- Closes the top of a camera housing that tilts on a robot's head, outdoors, in rain.
- Datum: centre of the joint face, z up.
- Housing below: 85 wide, 196 long. Its opening is 78 × 176 with 9 mm corners, so the long walls are only 3.5 thick.
- Four M4 screws come up through the housing at (±34, ±60); their tips stand 5 above the joint.
- End caps, one at each end, reach from the housing's underside up to z = 10, their top corners cut off by 7 at 45°. Each has two M3 screws into this part at x = ±31, z = 4, reaching 6 deep.
- Seal stock: O-ring cord, 1.5 mm.
- The tilt drive carries it, so mass counts.
- 200 a year.

The lid has to seal on a wall 3.5 mm wide and hold threads from two directions, which suits a block of 6061 milled from both sides and powder-coated.

It is 10 mm thick to match the caps, and its long top edges have the same 7 mm chamfer. The underside is hollowed 7 mm deep over 57 × 168 mm. That leaves a 3 mm roof and takes out 0.18 kg, while the rim stays solid for the threads.

The M4 threads are blind, 6.5 mm deep for screws that reach 5, so no hole lets water in from the top. The M3 threads in the ends are 8 mm deep.

The O-ring groove, 2 mm wide and 1.1 mm deep, runs over the housing's wall and squeezes the cord by about a quarter. Only 0.75 mm of metal is left outside it, so the joint face must not be knocked before assembly.

CAD program (FreeCAD, mm):

```python
"""Pod lid. The origin is on the lens axis, 31 mm below the centre of the joint face."""

import FreeCAD as App
import Part
from FreeCAD import Vector

TILT_Z = 843
POD_W = 85
POD_HALF = 110
POD_TOP = 884
LID_T = 10
END_T = 12
GROOVE = (2, 1.1)
LID_RING = (81.5, 188, 10)
LID_SCREWS = [(x, y) for x in (-34, 34) for y in (-60, 60)]
END_SCREWS_AT = [(x, z) for x in (-31, 31) for z in (-31, 35)]  # from the lens axis
PITCH = {3: 0.5, 4: 0.7}
Y = Vector(0, 1, 0)
Z = Vector(0, 0, 1)
BOTH = (-1, 1)


def level(points, z):
    return [Vector(x, y, z) for x, y in points]


def block(x0, x1, y0, y1, z0, z1):
    return Part.makeBox(x1 - x0, y1 - y0, z1 - z0, Vector(x0, y0, z0))


def rods(d, points, way, length):
    return [Part.makeCylinder(d / 2, length, p, way) for p in points]


def holes(body, d, points, way, depth):
    return body.cut(rods(d, points, way, depth))


def tapped(body, m, points, way, depth):
    """Blind threads, with the tap drill running on below them."""
    body = holes(body, m, points, way, depth)
    return holes(body, m - PITCH[m], points, way, depth + 2 * PITCH[m])


def pad(width, height, radius, z, thickness):
    box = block(-width / 2, width / 2, -height / 2, height / 2, z, z + thickness)
    corners = [e for e in box.Edges if e.BoundBox.ZLength > thickness / 2]
    return box.makeFillet(radius, corners)


POD_HIGH = POD_TOP - TILT_Z
TUB_END = POD_HALF - END_T
LID_Z = POD_HIGH - LID_T

half = POD_W / 2
lid = block(-half, half, -TUB_END, TUB_END, LID_Z, POD_HIGH)
top_sides = [
    e for e in lid.Edges
    if e.CenterOfMass.z > POD_HIGH - 0.01 and abs(e.CenterOfMass.x) > half - 0.01
]
lid = lid.makeChamfer(7, top_sides)
lid = lid.cut(pad(POD_W - 28, 2 * TUB_END - 28, 7, LID_Z, LID_T - 3))
outer, inner = [
    pad(LID_RING[0] + grow, LID_RING[1] + grow, LID_RING[2] + grow / 2, LID_Z, GROOVE[1])
    for grow in (GROOVE[0], -GROOVE[0])
]
lid = lid.cut(outer.cut(inner))
lid = tapped(lid, 4, level(LID_SCREWS, LID_Z), Z, 6.5)
for side in BOTH:
    points = [Vector(x, side * TUB_END, z) for x, z in END_SCREWS_AT if z > 0]
    lid = tapped(lid, 3, points, Y * -side, 8)

result = lid
Part.show(result)
```
